Each finger of a robot hand is closed by a 0.6 mm braided cord, wound up by a micro servo in the forearm. Design the pulley. The servo's output is a hexagon 3.96 mm across flats, from 1 to 5.8 mm above its case, with an M2.5 thread in its end. It turns 360° at most and gives 0.14 Nm continuous, 0.25 Nm peak. Closing a finger takes in 31 mm of cord, which ends in a knot that must be held and can be unhooked for service. Neighbouring servos stand 12.6 mm apart, axis to axis, and slack cord must not slip down between two pulleys. Ten go into each robot, 600 a year.

Travel sets the diameter. Thirty-one millimetres in less than one turn needs a cord circle of at least 31 / π = 9.9 mm; a groove root of 9.4 mm puts the cord's middle on 10 mm. At that radius 0.14 Nm pulls with 28 N, and the peak with 50 N.

The rim is 12.2 mm across. Two neighbours are then 0.4 mm apart, too little for the 0.6 mm cord to fall through. The groove is 1.1 mm wide and 1.4 mm deep, so there is room for a second layer where the winding laps itself.

The knot sits in a 2 mm hole that runs through the pulley, 4 mm from its axis, and just breaks into the groove. It lies over a flat of the hexagon, which leaves 1 mm between them.

A rim closed round the hole on both sides of the groove holds the knot, but doesn't let it be unhooked: the cord is threaded through an opening of 1.5 by 1.1 mm, and comes free only when its knot is cut off. So a slit 0.8 mm wide runs through the rim on the screw's side, from its edge into the hole. The knot lifts out endways, and the 0.6 mm cord follows through the slit. In use the cord's pull keeps the knot at the groove; only when the cord is slack can it be lifted out, past 1.95 mm of rim. The rim on the servo's side stays whole, so slack cord still can't slip down between two pulleys.

Acetal turns cleanly and is smooth for the cord. The blank is turned and grooved, the 4 mm hexagon broached and the hole drilled. A 0.8 mm end mill cuts the slit from the screw's end, down to the groove. The pulley is 5 mm wide and ends 0.2 mm above the servo's hexagon, so an M2.5 screw clamps it.

CAD program (CadQuery, mm):

```python
"""Tendon pulley. The tendon's knot sits in the hole, which opens into the groove."""

import math
import cadquery as cq

PULLEY_D = 12.2

PULLEY_Z = (1, 6)
PULLEY_GROOVE = (2.95, 4.05)
PULLEY_ROOT = 9.4
SPLINE_AF = 4
KNOT_D, KNOT_Y = 2, 4
SLIT_W = 0.8  # the tendon follows its knot out through this

(low, high), (z0, z1) = PULLEY_Z, PULLEY_GROOVE

pulley = (
    cq.Workplane("XY", origin=(0, 0, low))
    .circle(PULLEY_D / 2)
    .polygon(6, SPLINE_AF / math.cos(math.pi / 6))
    .moveTo(0, KNOT_Y)
    .circle(KNOT_D / 2)
    .extrude(high - low)
)
groove = (
    cq.Workplane("XY", origin=(0, 0, z0))
    .circle(14 / 2)
    .circle(PULLEY_ROOT / 2)
    .extrude(z1 - z0)
)
slit = cq.Workplane("XY", origin=(0, KNOT_Y, z1)).box(
    SLIT_W, PULLEY_D - KNOT_Y, high - z1, centered=(True, False, False)
)  # only on the screw's side

result = pulley.cut(groove).cut(slit)
```
